- Job: joins a folding drone arm to a corner of the frame box. The arm folds down 82 degrees.
- Datum: arm tube axis (z = 0) and the plane where the open arm stops (x = 0, outward positive).
- Frame plates bear at z = 15 and z = -46. Their M4 screws are at x = -7 and -42, y = ±19; 3 mm dowels in the lower plate at x = -24.5, y = ±19. Both plates end 0.6 mm behind the stop plane; the upper one has a notch for the latch lug, 14 mm wide, from x = -16.5 outward.
- Hinge axis at x = 7, z = -42: a 6 mm bolt in 8 mm bushes. The arm's side plates are 28 mm apart, with a 1 mm friction washer inside each.
- The arm carries a 6 mm stop pin, at x = 21.1, z = -28.9 when open.
- Latch lever: 4 mm pin at x = -11, z = 23; slot 10.3 mm wide.
- M20 x 1.5 cable gland at z = -6.5, tightened from behind with a 24 mm socket, 33 mm outside and slotted to pass the cable.
- An M6 leg bolt with a 12 mm washer goes in from above at x = -24.8, 7.1 mm to either side.
- Load: 108 N upward, 402 mm beyond the hinge.
- Wet, with crop chemicals. 1,600 a year.

Full thrust makes 108 x 0.402 = 43 N m. Taken between the hinge and the block's upper edge, 57 mm apart, that is about 760 N, so the front face itself is the open stop.

The block is milled from 6061-T6 and anodised. A channel 30 mm wide, cut from below, leaves a 4 mm front wall and a 3 mm roof; side windows take out more weight between the screw columns. The channel's 6.5 mm corners suit a long cutter.

The knuckle is 25.9 mm wide, which leaves room for both washers. Its tooth reaches about 21 mm from the hinge and catches the arm's stop pin at 82 degrees. A 10 mm lug on top holds the latch pin.

The gland's thread goes through the front wall. A 34 mm bore from the back lets the socket reach it. One slot in the roof passes the leg bolt on either side, so all four blocks are alike.

The part in build123d (millimetres):

```python
"""Root block. Stands between the plates at a corner. Its face is the arm's open stop, its knuckle's tooth the folded one."""

import math
from build123d import *

UP = (Align.CENTER, Align.CENTER, Align.MIN)
SHEET = 2
BELLY_Z, DECK_Z = 435, 500
DOWEL_LONG = 6
DOWEL_HOLE = 2.98
ARM_Z = 483
ROOT_R = 227
WIRE_Z = -6.5
ROOT_LONG, ROOT_HALF, ROOT_CHANNEL, ROOT_WALL, ROOT_ROOF = 46, 23, 15, 4, 3
ROOT_TOP, ROOT_BOTTOM = DECK_Z - SHEET - ARM_Z, BELLY_Z + SHEET - ARM_Z
ROOT_SCREW_X, ROOT_SCREW_Y, ROOT_THREAD = (-7, -42), 19, 12
HINGE_X = 7
HINGE_Z = -42
KNUCKLE_R, KNUCKLE_HALF, KNUCKLE_TOOTH, TOOTH_ANGLE = 6, 12.95, 20, 67
BUSH_D = 8
GLAND_D = 20
GLAND_SEAT_D = 34
LEG_BOLT_SLOT, ROOT_WAIST = 13, (4, 32)
LATCH_X = -11
LATCH_Z = 23
LATCH_HOLE = 4.05
LUG_R, LUG_HALF, LUG_FRONT = 5, 5, -3
LEG_X = 148
LEG_Y = 138


def turned(point, degrees):
    c, s = math.cos(math.radians(degrees)), math.sin(math.radians(degrees))
    return (point[0] * c - point[1] * s, point[0] * s + point[1] * c)


ROOT_SCREWS = [(x, s * ROOT_SCREW_Y) for x in ROOT_SCREW_X for s in (-1, 1)]
ROOT_DOWELS = [(sum(ROOT_SCREW_X) / 2, s * ROOT_SCREW_Y) for s in (-1, 1)]
LEG_IN_ROOT = (turned((LEG_X, LEG_Y), -45)[0] - ROOT_R, abs(turned((LEG_X, LEG_Y), -45)[1]))

# channel, windows and stops
high = ROOT_TOP - ROOT_BOTTOM
tooth = [(HINGE_X + u, HINGE_Z + w) for u, w in (turned(p, -TOOTH_ANGLE) for p in ((0, KNUCKLE_R), (KNUCKLE_TOOTH, KNUCKLE_R), (KNUCKLE_TOOTH, 2)))]
with BuildPart() as block:
    with BuildSketch(Plane.XY.offset(ROOT_BOTTOM)) as plan:
        Rectangle(ROOT_LONG, 2 * ROOT_HALF, align=(Align.MAX, Align.CENTER))
        fillet(plan.vertices().group_by(Axis.X)[0], 4)
    extrude(amount=high)
    with BuildSketch(Plane.XY.offset(ROOT_BOTTOM)):  # cable channel
        with Locations((-ROOT_WALL, 0)):
            RectangleRounded(60, 2 * ROOT_CHANNEL, 6.5, align=(Align.MAX, Align.CENTER))
    extrude(amount=high - ROOT_ROOF, mode=Mode.SUBTRACT)
    with BuildSketch(Plane.XZ):  # side windows
        with Locations((sum(ROOT_SCREW_X) / 2, (ROOT_TOP + ROOT_BOTTOM) / 2)):
            RectangleRounded(26, high - 8, 6.5)
        with Locations((ROOT_WAIST[0] - ROOT_LONG, (ROOT_TOP + ROOT_BOTTOM) / 2)):
            RectangleRounded(20, ROOT_WAIST[1], 6.5, align=(Align.MAX, Align.CENTER))
    extrude(amount=ROOT_HALF, both=True, mode=Mode.SUBTRACT)
    with BuildSketch(Plane.XZ):  # knuckle
        with BuildLine():
            Polyline(*tooth, (0.3, HINGE_Z - KNUCKLE_R), (0.3, ROOT_BOTTOM), (0, ROOT_BOTTOM), (0, HINGE_Z + KNUCKLE_R), (HINGE_X, HINGE_Z + KNUCKLE_R))
            RadiusArc((HINGE_X, HINGE_Z + KNUCKLE_R), tooth[0], KNUCKLE_R)
        make_face()
    extrude(amount=KNUCKLE_HALF, both=True)
    with BuildSketch(Plane.XZ) as lug:  # latch lug; its flat top is the lever's rest
        with Locations((LATCH_X - LUG_R, ROOT_TOP)):
            Rectangle(LUG_FRONT - LATCH_X + LUG_R, LATCH_Z + LUG_R - ROOT_TOP, align=(Align.MIN, Align.MIN))
        fillet(lug.vertices().group_by(Axis.Y)[-1].sort_by(Axis.X)[0], LUG_R)
    extrude(amount=LUG_HALF, both=True)
    with BuildSketch(Plane.XZ):
        with Locations((HINGE_X, HINGE_Z)):
            Circle(BUSH_D / 2)
        with Locations((LATCH_X, LATCH_Z)):
            Circle(LATCH_HOLE / 2)
    extrude(amount=KNUCKLE_HALF, both=True, mode=Mode.SUBTRACT)
    with Locations(Location((-ROOT_WALL, 0, WIRE_Z), (0, -90, 0))):  # the gland's thread and seat
        Hole(GLAND_D / 2, ROOT_WALL)
        Cylinder(GLAND_SEAT_D / 2, ROOT_LONG, align=UP, mode=Mode.SUBTRACT)
    with BuildSketch(Plane.XY.offset(ROOT_TOP)):  # the leg bolt, its washer and the key pass through here
        with Locations((LEG_IN_ROOT[0], 0)):
            SlotCenterToCenter(2 * LEG_IN_ROOT[1], LEG_BOLT_SLOT, rotation=90)
    extrude(amount=-ROOT_ROOF, mode=Mode.SUBTRACT)
    with Locations(*[(x, y, z) for x, y in ROOT_SCREWS for z in (ROOT_TOP, ROOT_BOTTOM)]):
        Hole(2, ROOT_THREAD)
    with Locations(*[(x, y, ROOT_BOTTOM) for x, y in ROOT_DOWELS]):
        Hole(DOWEL_HOLE / 2, DOWEL_LONG)

result = block.part
```
